A short belt conveyor takes finished parts away from a lathe. At its tail the belt turns round an idle roller, which is the part wanted.

- The roller turns on a fixed axle of diameter 20. Two screws, one at each end, shift the axle to tighten the belt and to steer it.
- Two bought bronze bushes run on the axle: 26 outside, 20 long, with a flange 3 thick and 32 in diameter.
- The conveyor's side plates are 262 apart inside.
- The belt is 246 wide. It slides on a bed whose top lies 30 above the axle's axis, and must come off the roller at that height.
- Belt speed is 5.6 m/min. A jammed belt is pulled with up to 470 N, besides its own tension.
- Coolant drips from the parts.
- 60 a year.

The bed's height gives the diameter: with its top 30 above the axis, a roller of 60 lets the belt run off level. Its face is a plain cylinder. A crown isn't needed, since the belt is steered by the two screws at the axle.

The roller is 254 long, which is 4 more than the belt on either side. With both bush flanges it makes 260 and has 1 of play to each side plate.

I turn it from C45. A bore of 22 runs right through and clears the axle by 1 all round, so only the bushes touch it. Each end is opened to 26 for a pressed-in bush, 21 deep, so that the bush's flange and not its inner end comes to rest. If the belt jams on its lower run, both runs pull on the roller: 2 x 470 / (2 x 20 x 20) = 1.2 MPa on the bronze, besides the belt's own tension.

The model, in build123d:

```python
"""Tail pulley."""

import math
from build123d import *

OUT_HALF = 135
OUT_T = 4
PULLEY_D = 60
AXLE_D = 20
TAIL_BUSH_D = 26
TAIL_BUSH_L = 20
INSIDE = OUT_HALF - OUT_T
PULLEY_FACE = INSIDE - 4


def outline(points):
    """A face through corners (u, v), or (u, v, radius) where they are rounded."""
    corners, turns = [Vector(*p[:2]) for p in points], []
    for k, (p, given) in enumerate(zip(corners, points)):
        a, b = (corners[k - 1] - p).normalized(), (corners[(k + 1) % len(corners)] - p).normalized()
        r, half = given[2] if len(given) > 2 else 0, math.radians(a.get_angle(b)) / 2
        turns.append((p + a * (r / math.tan(half)), p + (a + b).normalized() * (r / math.sin(half) - r), p + b * (r / math.tan(half))) if r > 0 else (p, None, p))
    edges = []
    for (a, middle, b), (following, _, _) in zip(turns, turns[1:] + turns[:1]):
        if middle is not None:
            edges.append(Edge.make_three_point_arc(a, middle, b))
        if (following - b).length > 1e-6:
            edges.append(Edge.make_line(b, following))
    return Face(Wire(edges))


def turned(points, mode=Mode.ADD):
    """Corners (r, z) revolved about z."""
    revolve(Plane.XZ * outline(points), Axis.Z, mode=mode)


r, bore, seat = PULLEY_D / 2, AXLE_D / 2 + 1, TAIL_BUSH_D / 2
half = [(bore, PULLEY_FACE - TAIL_BUSH_L - 1), (seat, PULLEY_FACE - TAIL_BUSH_L - 1), (seat, PULLEY_FACE - 1), (seat + 0.5, PULLEY_FACE), (r - 1, PULLEY_FACE), (r, PULLEY_FACE - 1)]
with BuildPart() as roller:
    turned(half + [(u, -v) for u, v in half[::-1]])

result = roller.part
```
